A child's artificial leg is lengthened by turning an M16 screw with one finger, 37.5 turns over its whole range. The part to design grips the screw's head and gives the finger something to turn.

Heights from the floor of the round pocket in which it runs:

- Pocket 70.6 mm in diameter; the shell's flat front lies 29 mm from the axis and has a window 43 mm wide.
- Ceiling at 14.9 mm, with a central boss, 20 mm across, down to 14.3. The boss must press on the screw head only.
- Screw head: hexagon 24 mm across flats, from 4.3 to 14.3. Its 16 mm shank passes down through the floor.
- Turned with the weight off. If someone turns it while standing, it sees about 1.6 N m.
- Sunlight, rain, sand and wet fingers.

Fifty are needed each year.

Sunlight and small loads point to ASA, printed flat with the hexagon pocket upward, so that neither pocket nor grooves need support.

A diameter of 69.5 mm leaves 0.55 mm a side in the pocket and stands nearly 6 mm out of the window, enough for a fingertip. At that radius even 1.6 N m is 46 N at the rim. Eighteen grooves, 0.9 mm deep, give grip to a wet finger.

The wheel is 14 mm thick. Its hexagon is 24.3 mm across flats and 10.2 deep, so the head lies 0.2 mm below the wheel's top. The boss fits inside the hexagon and reaches the steel, and the wearer's weight stays off the print. Below the head 3.8 mm of material remains, with a 16.6 mm hole for the shank.

The wheel is a plain disc, printed with 15% infill under a 1.2 mm top skin. Six hollows, 12.6 mm deep between a 32 mm hub and a 2.6 mm rim, would save at most about 7 g more, but rain and sand that come in at the window would stay in them, up to 29 cm³ in all, and water alone could then weigh four times the plastic saved. Drain holes would not do, since the pocket's floor lies close under all but those at the window.

CAD program (build123d, mm):

```python
"""Thumbwheel. Z = 0 is its underside, 0.5 mm above the pocket's floor when the screw head sits in it at 4.3 mm."""

from build123d import *

LEAD_IN = 0.8
SHANK_BORE = 16.6
WHEEL_D, WHEEL_T, WHEEL_EDGE, WHEEL_GROOVES, GROOVE_R, GROOVE_DEPTH = 69.5, 14, 0.8, 18, 1.3, 0.9
HEX_POCKET_AF, HEX_POCKET_DEPTH = 24.3, 10.2
UP = (Align.CENTER, Align.CENTER, Align.MIN)

with BuildPart() as wheel:
    # a plain disc, kept light by 15% infill: hollows in its top would hold rain and sand
    Cylinder(WHEEL_D / 2, WHEEL_T, align=UP)
    chamfer(wheel.edges().filter_by(GeomType.CIRCLE), WHEEL_EDGE)
    with PolarLocations(WHEEL_D / 2 + GROOVE_R - GROOVE_DEPTH, WHEEL_GROOVES):
        Hole(GROOVE_R, WHEEL_T)
    Hole(SHANK_BORE / 2)
    with BuildSketch(Plane.XY.offset(WHEEL_T)):
        RegularPolygon(HEX_POCKET_AF / 2, 6, major_radius=False)
    extrude(amount=-HEX_POCKET_DEPTH, mode=Mode.SUBTRACT)
    chamfer(wheel.faces().sort_by(Axis.Z)[-1].inner_wires()[0].edges(), LEAD_IN)

result = wheel.part
```
